- Carries the magnet ring of a frameless motor on a hollow shaft and keeps two ball bearings apart. Heights run from the rear bearing's front face.
- Shaft: 25 mm, with a 2 × 2 × 10 key from 5 to 15, standing 0.8 mm proud.
- Front bearing starts at 22. A nut clamps the whole row, and only the inner rings, about 28.6 mm outside, may be touched.
- Magnet ring: 33 mm bore, 14.5 long, to sit from 1.5 to 16 and to be bonded. It slides on from the rear.
- The stator round it has a 43 mm bore.
- Peak torque 1.36 Nm either way, up to 3,320 rpm; low inertia helps.
- 2,000 a year.

Two jobs meet here, a spacer under clamping load and a seat for magnets, and one turned sleeve does both. It is 7075, strong enough for thin walls and light on a fast rotor.

The sleeve is 22 mm long, and its ends are 28.6 mm across so that they press on the inner rings alone. The magnets sit on a 32.95 mm seat, which leaves 0.05 mm on the diameter for glue. They come to rest against a 36 mm collar at the front, so their position needs no jig.

The keyway is broached through the full length, 2 mm wide and 1 mm deep, with 0.2 mm left over the key. The peak torque puts 1.36 / 0.0125 = 109 N on the key. Spread over 0.6 × 8 mm, inside the key's chamfer, that is 23 MPa, which aluminium takes easily. The thinnest place is 0.8 mm, over the keyway at the ends.

The part in FreeCAD (millimetres):

```python
"""Rotor hub."""

import FreeCAD as App
import Part
from FreeCAD import Vector

EDGE = 0.3  # edge break and lead-in
BOND = 0.05  # glue line, on the diameter
STACK_H = 12.5
MAGNET_BORE = 33
MAGNET_H = 14.5
Z_STACK = 36.5
Z_MAGNET = Z_STACK - (MAGNET_H - STACK_H) / 2
JOURNAL_D = 25
BEARING_W = 7
BEARING_LAND_D = 28.6
Z_FRONT_BEARING, Z_REAR_BEARING = 56, 27
KEY_W = 2
KEYWAY_DEPTH = 1


def half_section(outside, inside):
    """Face of a turned piece. Both lists rise, as (diameter, z); a third number chamfers that corner."""
    corners = outside + inside[::-1]
    points = [Vector(c[0] / 2, 0, c[1]) for c in corners]
    outline = []
    for i, c in enumerate(corners):
        if len(c) == 3:
            before = points[i - 1] - points[i]
            after = points[(i + 1) % len(points)] - points[i]
            outline.append(points[i] + before.normalize() * c[2])
            outline.append(points[i] + after.normalize() * c[2])
        else:
            outline.append(points[i])
    return Part.Face(Part.makePolygon(outline + outline[:1]))


def rotor_hub_section():
    foot = Z_REAR_BEARING + BEARING_W
    length, start, seat = Z_FRONT_BEARING - foot, Z_MAGNET - foot, MAGNET_BORE - BOND
    stop = start + MAGNET_H
    outside = [(BEARING_LAND_D, 0, 0.2), (BEARING_LAND_D, start), (seat, start, EDGE), (seat, stop), (MAGNET_BORE + 3, stop), (MAGNET_BORE + 3, stop + 1.2, 0.2),
               (BEARING_LAND_D, stop + 1.2), (BEARING_LAND_D, length, 0.2)]
    return outside, [(JOURNAL_D + 0.02, 0, EDGE), (JOURNAL_D + 0.02, length, EDGE)]


hub = half_section(*rotor_hub_section()).revolve(Vector(0, 0, 0), Vector(0, 0, 1), 360)
keyway = Part.makeBox(JOURNAL_D / 2 + KEYWAY_DEPTH, KEY_W, Z_FRONT_BEARING, Vector(0, -KEY_W / 2, 0))
hub = hub.cut(keyway)

result = hub
Part.show(result)
```
